A hub sleeve, 26.96 outside, sits on a plain 24 mm motor shaft. We need the piece that squeezes it tight enough for 63 Nm, and that the customer can release.

Taking this part's motor-side face as zero: the sleeve has three slots, 3 wide, running from 0 to 22, with one at the bottom. In front of zero it is whole and mustn't be squeezed. At 15 the hub steps up to 29. At the top, at 7.5, the hub has a 3.4 hole which can be used to hold the slack piece in place; the motor shaft's surface is at radius 12.

It spins at 6,000 rpm in a 75 mm bore, so balance matters. The only access is a 9 mm hole square to the axis, at 7.5 and 17 below the centre. One per gearbox, 1,000 gearboxes a year.

One screw across a slit is all that the access hole can reach. An M6 of grade 12.9 at 16.5 Nm pulls 16.5 kN. About 2.5 closes ring and staves, and π x 0.12 x 14 kN x 24 mm = 127 Nm for an ideal hoop; I count on 100, against 63.

The ring is turned from tempered 42CrMo4 bar, 48 outside, 27 inside and 15 wide, which fills the room up to the hub's step. The screw lies 17.5 below the axis, where its shank passes 1 mm clear of the sleeve and its socket still faces the access hole. A 2 mm slit lies over the bottom slot. The first 1.5 mm of bore is opened to 28, so the ring presses only on the staves.

At the top an M3 x 6 screw reaches into the hub's hole and ends 0.5 short of the shaft, so the slack ring can't turn or wander. Three 5 mm holes, 13, 13 and 2 deep, take out most of the imbalance of slit and screws, but not all: of about 88 g mm, 35 stay, mostly on the side away from the clamp screw's head. The keyway in the gear that the hub carries lies on that side, partly empty, and brings the whole below 20 g mm. At 6,000 rpm that pulls with under 8 N, which the hub's bearing carries easily.

CAD program (OpenSCAD, mm):

```openscad
// Clamp ring.

$fn = 96;
eps = 0.01;

BURR = 0.3;  // broken edge
SLEEVE_D = 27;
CLAMP_D = 48;
CLAMP_BORE = SLEEVE_D;
SLIT_W = 2;
// the ring presses only on the staves, and not on the hub's mouth
CLAMP_MOUTH_D = 28;
CLAMP_MOUTH_DEPTH = 1.5;
// the screw passes 1 clear of the hub
CLAMP_SCREW_R = 17.5;
CLAMP_SCREW_Z = 7.5;
CLAMP_W = 2 * CLAMP_SCREW_Z;
CLAMP_THREAD = 6;
CLAMP_SCREW_SEAT = 8;
CLAMP_CLEARANCE = 6.4;
CLAMP_COUNTERBORE_D = 11;
STOP_THREAD = 3;
STOP_SCREW_L = 6;
STOP_SEAT_R = 18.5;
STOP_COUNTERBORE_D = 6;
BALANCE_R = 18;
BALANCE_D = 5;
BALANCE_ANGLES = [66, 114, 138];
BALANCE_DEPTHS = [13, 13, 2];

module turned_ring() {
    rotate_extrude()
        polygon([
            [CLAMP_MOUTH_D / 2 + BURR, 0],
            [CLAMP_D / 2 - BURR, 0],
            [CLAMP_D / 2, BURR],
            [CLAMP_D / 2, CLAMP_W - BURR],
            [CLAMP_D / 2 - BURR, CLAMP_W],
            [CLAMP_BORE / 2 + BURR, CLAMP_W],
            [CLAMP_BORE / 2, CLAMP_W - BURR],
            [CLAMP_BORE / 2, CLAMP_MOUTH_DEPTH],
            [CLAMP_MOUTH_D / 2, CLAMP_MOUTH_DEPTH],
            [CLAMP_MOUTH_D / 2, BURR]
        ]);
}

module balance_holes() {
    for (k = [0 : len(BALANCE_ANGLES) - 1])
        rotate([0, 0, BALANCE_ANGLES[k]])
            translate([BALANCE_R, 0, -eps])
                cylinder(d = BALANCE_D, h = BALANCE_DEPTHS[k] + eps);
}

// The screw's seat is at z = 0, and the screw points up.
module counterbore(d) {
    translate([0, 0, -CLAMP_D / 2])
        cylinder(d = d, h = CLAMP_D / 2);
}

module clamp_screw_hole() {
    translate([-CLAMP_SCREW_SEAT, -CLAMP_SCREW_R, CLAMP_SCREW_Z])
        rotate([0, 90, 0]) {
            counterbore(CLAMP_COUNTERBORE_D);
            translate([0, 0, -eps])
                cylinder(d = CLAMP_CLEARANCE, h = CLAMP_SCREW_SEAT + eps);
            translate([0, 0, -eps])
                cylinder(d = CLAMP_THREAD, h = CLAMP_D);
        }
}

module stop_screw_hole() {
    translate([0, STOP_SEAT_R, CLAMP_SCREW_Z])
        rotate([90, 0, 0]) {
            counterbore(STOP_COUNTERBORE_D);
            translate([0, 0, -eps])
                cylinder(d = STOP_THREAD, h = STOP_SCREW_L + eps);
        }
}

module slit() {
    translate([-SLIT_W / 2, -CLAMP_D / 2 - 1, -eps])
        cube([SLIT_W, CLAMP_D / 2 + 1, CLAMP_W + 2 * eps]);
}

difference() {
    turned_ring();
    balance_holes();
    clamp_screw_hole();
    stop_screw_hole();
    slit();
}
```
